The end covers of a flatbed machine are 2 mm steel sheet. Where their flat top meets the table, the sheet has a bare edge that people lean on. This part stiffens the edge and ties it to the exhaust troughs beneath the table.

Datum: the sheet's underside at the table's edge, and the middle of this part's length.
- The part is welded under the sheet. Each cover half offers 1.67 m of edge along the table.
- Two troughs end at the table's edge, with vertical walls of 2 mm aluminium. M4 x 6 screws come through them from the table side, 50 mm below the datum, at 167 and 667 mm to both sides. No nut can be held behind.
- Load: 200 N down anywhere on the edge.
- Painted white with the cover.
- 160 needed per year.

One leg must lie under the sheet and the other hang down to the screws: that is an angle, and rolled S235 section costs only a saw cut and four holes.

The hanging leg is 60 mm, which puts the screw line at 50 mm with 10 mm of metal below it. The other leg is 40 mm wide, for the weld to the sheet. For the thread alone 4 mm of thickness would do, but standard rolled 60 x 40 angle starts at 5 mm, and anything thinner couldn't be sawn from stock. So the angle is 5 mm thick. After the trough's wall each M4 x 6 screw has 4 mm left, a full diameter of thread, so no nuts are needed.

The length is 1,560 mm, which passes the outer screws by 113 mm at each end. Between screws 500 mm apart, 200 N bends the angle by about 0.014 mm. Even if the screws were left out and only its ends held, it would be 0.43 mm. The holes are drilled and tapped before welding.

The model, in build123d:

```python
"""Deck angle. Stiffens the cover along the table; y points down"""

from build123d import *

X, Y, Z = Vector(1, 0, 0), Vector(0, 1, 0), Vector(0, 0, 1)
DECK = 800  # deck and table above the floor
COVER_T = 2
DECK_ANGLE, DECK_ANGLE_L = (60, 40, 5), 1560  # rolled 60 x 40 angle starts at 5 thick
ZONE = 834  # width of one exhaust zone
WALL_SCREW_Z = 748
END_SCREW_X = (-250, 250)


def long(span):
    return span[1] - span[0]


def both(size, middle=0):
    return (middle - size / 2, middle + size / 2)


def at(x=0, y=0, z=0, up=Z, along=None):
    """A place whose own z points up that way, and whose own x lies along the other."""
    return Location(Plane((x, y, z), x_dir=along or (X if abs(up.X) < 0.9 else Y), z_dir=up))


def boss(points, d, length, way=Z, mode=Mode.ADD):
    with Locations(*[at(*point, up=way) for point in points]):
        Cylinder(d / 2, length, align=(Align.CENTER, Align.CENTER, Align.MIN), mode=mode)


def hole(points, d, depth, way=Z):
    """Plain holes, or threads through a wall at their major diameter."""
    boss(points, d, depth, way, Mode.SUBTRACT)


def outline(*corners):
    """A flat face through corners (u, v), or (u, v, r) where the corner is rounded."""
    with BuildSketch() as face:
        Polygon(*[corner[:2] for corner in corners], align=None)
        for u, v, *r in corners:
            if any(r):
                fillet(face.vertices().sort_by_distance((u, v, 0))[0], r[0])
    return face.sketch


def prism(face, axis, span, mode=Mode.ADD):
    """Extrudes a face drawn in (y, z), (x, z) or (x, y) along "X", "Y" or "Z", over the span."""
    start = min(span)
    plane, way = {"X": (Plane.YZ.offset(start), X), "Y": (Plane.XZ.offset(-start), Y), "Z": (Plane.XY.offset(start), Z)}[axis]
    extrude(plane * face, abs(long(span)), dir=way, mode=mode)


def angle_section(w, h, wall):
    return outline((0, 0), (w, 0), (w, wall), (wall, wall), (wall, h), (0, h))


with BuildPart() as angle:
    prism(angle_section(*DECK_ANGLE), "X", both(DECK_ANGLE_L))
    hole([(x + u, DECK - COVER_T - WALL_SCREW_Z, 0) for x in both(ZONE) for u in END_SCREW_X], 4, DECK_ANGLE[2])

result = angle.part
```
